Two casters of a 95 kg vehicle share a steel beam that rocks 1.3° each way about a pin. Design the block that hangs under the beam's middle and holds the pin's bushes.

Datum: the beam's flat underside, at its centre.
- The beam is 6 mm thick and has four 6.6 mm holes, at ±13.5 mm along it and ±10 mm across.
- The 12 mm pin lies 14 mm below the datum and runs across the beam.
- Two flanged plain bushes run on it: 14 mm outside, 11 mm long under a 1 mm collar.
- The pin's yoke has cheeks 38.6 mm apart, and its floor is 35 mm below the datum.
- Covers round the casters begin 40 mm to each side.

In a hard stop the pin pulls down with 930 N, away from the beam. At a floor step it pushes with 230 N along its own axis. Make 2,000 a year.

The pin pulls the block off the beam, so the metal under the bore and the screw threads carry the load. Both see little: 930 N over two sections of 4 x 22 mm beneath the bushes is 5.3 N/mm², and each of four M6 screws takes 233 N. Aluminium 6061-T6 is enough, and a plain block sawn from flat bar needs no milled outline.

It measures 40 x 36 x 25 mm. The 36 mm and two collars fill 38 of the 38.6 mm between the cheeks, which leaves 0.3 mm a side. The collars take the push along the pin. Both ends are faced, because the collars bear on them.

The 14 mm bore is reamed right through, so both bushes line up, and chamfered 0.5 mm at both ends, because a bush is pressed in at each: a sharp edge can shave the bush and keep its collar off the face. The M6 threads are 13 mm deep. They run down beside the bore, with 4 mm between it and their drilled holes. Under the block, 10 mm stay free to the yoke's floor.

The model, in CadQuery:

```python
"""Caster block. Hangs under the beam's middle, and takes two bushes."""

import cadquery as cq

SIDES = (1, -1)
PITCH = {3: 0.5, 4: 0.7, 5: 0.8, 6: 1, 8: 1.25, 10: 1.5}
LEAD = 0.5  # lead-in chamfers


def four(x, y, about=(0, 0)):
    return [(about[0] + s * x, about[1] + t * y) for s in SIDES for t in SIDES]


CASTER_H = 70
CASTER_PIN_Z, CASTER_BLOCK, CASTER_BLOCK_BOLTS = 56, (40, 36, 25), four(13.5, 10)
BUSH_D = 14


def tapped(d, depth):
    """What the drill and tap take away for a blind thread, going down from the origin."""
    drill, deep = d - PITCH[d], depth + 3 * PITCH[d]
    return (
        cq.Workplane("XZ")
        .polyline([
            (0, 0.5),
            (d / 2, 0.5),
            (d / 2, -depth),
            (drill / 2, -depth),
            (drill / 2, -deep),
            (0, -deep - 0.3 * drill),
        ])
        .close()
        .revolve(360, (0, 0), (0, 1))
    )


tap = tapped(6, 13).val()
taps = cq.Workplane("XY").pushPoints(CASTER_BLOCK_BOLTS).eachpoint(lambda loc: tap.moved(loc))

block = (
    cq.Workplane("XY")
    .rect(*CASTER_BLOCK[:2])
    .extrude(-CASTER_BLOCK[2])
    .faces("<Y")
    .workplane(origin=(0, 0, CASTER_PIN_Z - CASTER_H))
    .hole(BUSH_D)
    .faces("<Y or >Y")
    .edges("%CIRCLE")
    .chamfer(LEAD)  # both ends of the bore take a bush
    .cut(taps)
)

result = block
```
